In each pod of a toy quadcopter this piece holds a motor and a propeller shaft at the right distance for their gears. Datum: shaft axis at the body's seam, z up, x outboard.
- Motor: 8.5 x 20 mm can at x −10.8, lower face z −9, 3 mm nose. It goes in from above with a 3.4 mm pinion already on, and runs 45 K warm.
- Its two 0.8 mm leads rise at x −16.7.
- Shaft bearings: 1.5 x 4 x 2 mm, outer faces at z −10 and z 13.
- Gear below: 19.3 mm across, rim's top at z −11.
- Lower shell: bosses at z 0, screws at (0, ±13.6), 1.3 mm pegs at (−3.1, ±12.6). Upper shell's bosses press at z 1.
- Upper shell's ribs, 5.5 mm apart along x, grip it from z 9 to 11.
- Loads: 0.5 N thrust, 5.4 mN m, 8.7 at peak.
- 400,000 a year.

Gears this small need both axes in one piece, so a tube for the shaft and a sleeve for the motor are moulded together, 10.8 mm apart. Acetal keeps its size, takes press fits and creeps little when warm.

The tube is about 5.6 mm thick where the shell's ribs squeeze it. Each end has a bearing seat 2 mm deep with a shoulder behind it.

Four narrow ridges grip the can with 0.09 mm of interference over about 9 mm. Between them air passes, and three windows in the sleeve let it out. A 4 mm hole in the sleeve's floor lets the pinion through.

A 1 mm flange fills the gap between the shells' bosses. Its two ears take the screws, and two more holes fit the pegs. Thin webs under the ears and between tube and sleeve stiffen it without thick sections that would sink. A slotted hook inboard keeps the leads off the can.

CAD program (build123d, mm):

```python
"""Motor holder."""

import math
from functools import cache
from build123d import *

WALL = 0.9
DRAFT = 1
PEG_HOLE = 1.5
CORELESS_MOTOR_D = 8.5  # can diameter
CORELESS_MOTOR_WIRE = 0.8  # lead diameter over its sleeve
MODULE = 0.3
PINION_TEETH = 9
WHEEL_TEETH = 63
CENTRES = MODULE * (PINION_TEETH + WHEEL_TEETH) / 2
MOTOR_Z = -9
BEARING_D = 4
BEARING_W = 2
TUBE_BOTTOM = -10
TUBE_TOP = 13
TUBE_D = 5.8
TUBE_BORE = 3.5
FLANGE_T, EAR_R, EAR_W, EAR_PEG, EAR_WEB = 1, 13.6, 3.4, (-3.1, 12.6), 3
SLEEVE_BORE = 9
SLEEVE_WALL = 0.8
SLEEVE_WINDOW = 4.2
RIDGE_W = 0.7
MOTOR_GRIP = 0.09  # acetal hardly swells: with the motor 45 K warm, 0.04 is left
HOOK_AT, HOOK_GAP, HOOK_L = 5.9, 1, 4.4  # the holder's hook for the motor's leads, inboard of the can
LEAD_IN = 0.3
SMALL = dict(d=1.4, pilot=1.1, clear=1.6, head=2.7, boss=3)
LEAD_D = CORELESS_MOTOR_WIRE
UP = (Align.CENTER, Align.CENTER, Align.MIN)


def lean(height, angle=DRAFT):
    return abs(height) * math.tan(math.radians(angle))


def post(d, start, end, draft=DRAFT):
    """A round post or core pin, d across at start, that widens toward end."""
    with BuildPart() as body:
        with BuildSketch(Plane.XY.offset(start)):
            Circle(d / 2)
        extrude(amount=abs(end - start), dir=(0, 0, math.copysign(1, end - start)), taper=-draft)
    return body.part


def drafted(length, width, radius, start, end, draft=DRAFT):
    """A block with round corners, of that size at start, that widens toward end."""
    with BuildPart() as body:
        for z, more in ((start, 0), (end, lean(end - start, draft))):
            with BuildSketch(Plane.XY.offset(z)):
                RectangleRounded(length + 2 * more, width + 2 * more, radius + more) if radius else Rectangle(length + 2 * more, width + 2 * more)
        loft(ruled=True)
    return body.part


def motor_seat():
    """The sleeve's bore, with four ridges that grip the can and leave air round it."""
    with BuildPart() as ridges:
        with BuildSketch(Plane.XY.offset(MOTOR_Z)):
            with PolarLocations(CORELESS_MOTOR_D / 2, 4, 45):
                Rectangle(2, RIDGE_W)
        extrude(amount=FLANGE_T - MOTOR_Z, taper=1)
        add(post(CORELESS_MOTOR_D - MOTOR_GRIP, MOTOR_Z, FLANGE_T, 0), mode=Mode.SUBTRACT)
    with BuildPart() as seat:
        add(post(SLEEVE_BORE - 0.2, MOTOR_Z, FLANGE_T + 1, 0.6))
        add(ridges.part, mode=Mode.SUBTRACT)
        with Locations((0, 0, FLANGE_T - 0.6)):
            Cone(CORELESS_MOTOR_D / 2 - 0.1, SLEEVE_BORE / 2 + 0.2, 0.7, align=UP)
    return seat.part.moved(Pos(-CENTRES, 0))


@cache
def make_motor_holder():
    sleeve_d = SLEEVE_BORE - 0.2 + 2 * SLEEVE_WALL
    with BuildPart() as holder:
        with BuildSketch():
            SlotCenterToCenter(2 * EAR_R, EAR_W, rotation=90)
            for side in (1, -1):
                SlotCenterPoint((EAR_PEG[0] / 2, side * (EAR_R + EAR_PEG[1]) / 2), (EAR_PEG[0], side * EAR_PEG[1]), EAR_W - 0.2)
            Rectangle(CENTRES, 5, align=(Align.MAX, Align.CENTER))
            Circle(TUBE_D / 2 + 0.6)
            with Locations((-CENTRES, 0)):
                Circle(sleeve_d / 2 + 0.2)
            with Locations((-CENTRES - HOOK_AT, 0)):
                RectangleRounded(HOOK_GAP + 2 * WALL, HOOK_L, 0.6)
                SlotCenterPoint((0, HOOK_L / 2), (0, -LEAD_D / 2 - 0.3), HOOK_GAP, mode=Mode.SUBTRACT)
        extrude(amount=FLANGE_T)
        add([post(TUBE_D - 0.25, TUBE_TOP - LEAD_IN, FLANGE_T, 0.6), post(TUBE_D - 0.25 - 2 * LEAD_IN, TUBE_TOP, TUBE_TOP - LEAD_IN, 45), post(TUBE_D - 0.25, TUBE_BOTTOM, 0, 0.6)])
        with Locations((-CENTRES, 0)):
            add(post(sleeve_d, MOTOR_Z - WALL, 0, 0.6))
            with PolarLocations(SLEEVE_BORE / 2 + 0.6, 3, 90, 270):  # windows between the ridges let air at the can
                add(drafted(3.6, SLEEVE_WINDOW, 0, 0, MOTOR_Z - WALL), mode=Mode.SUBTRACT)
        with Locations((-CENTRES / 2, 0)):  # web between tube and sleeve
            add(drafted(CENTRES - 4, 0.8, 0, MOTOR_Z, 0, 0.6))
        with BuildSketch(Plane.YZ):  # webs under the ears
            Polygon((3 - EAR_R, 0), (3 - EAR_R, -0.5), (-TUBE_D / 2, -EAR_WEB), (TUBE_D / 2, -EAR_WEB), (EAR_R - 3, -0.5), (EAR_R - 3, 0), align=None)
        extrude(amount=0.4, both=True)
        add(motor_seat(), mode=Mode.SUBTRACT)
        add([post(TUBE_BORE - 0.2, FLANGE_T / 2, end, 0.6) for end in (TUBE_TOP, TUBE_BOTTOM)], mode=Mode.SUBTRACT)
        for end, inward in ((TUBE_TOP, -1), (TUBE_BOTTOM, 1)):  # bearing seats with their lead-in
            add([post(BEARING_D - 0.06, end + inward * BEARING_W, end, 0), post(BEARING_D - 0.06, end + inward * 0.3, end, 30)], mode=Mode.SUBTRACT)
        with Locations((-CENTRES, 0)):
            Hole(2)
        with Locations((0, EAR_R), (0, -EAR_R)):
            Hole(SMALL["clear"] / 2)
        with Locations(EAR_PEG, (EAR_PEG[0], -EAR_PEG[1])):
            Hole(PEG_HOLE / 2)
    return holder.part


result = make_motor_holder()
```
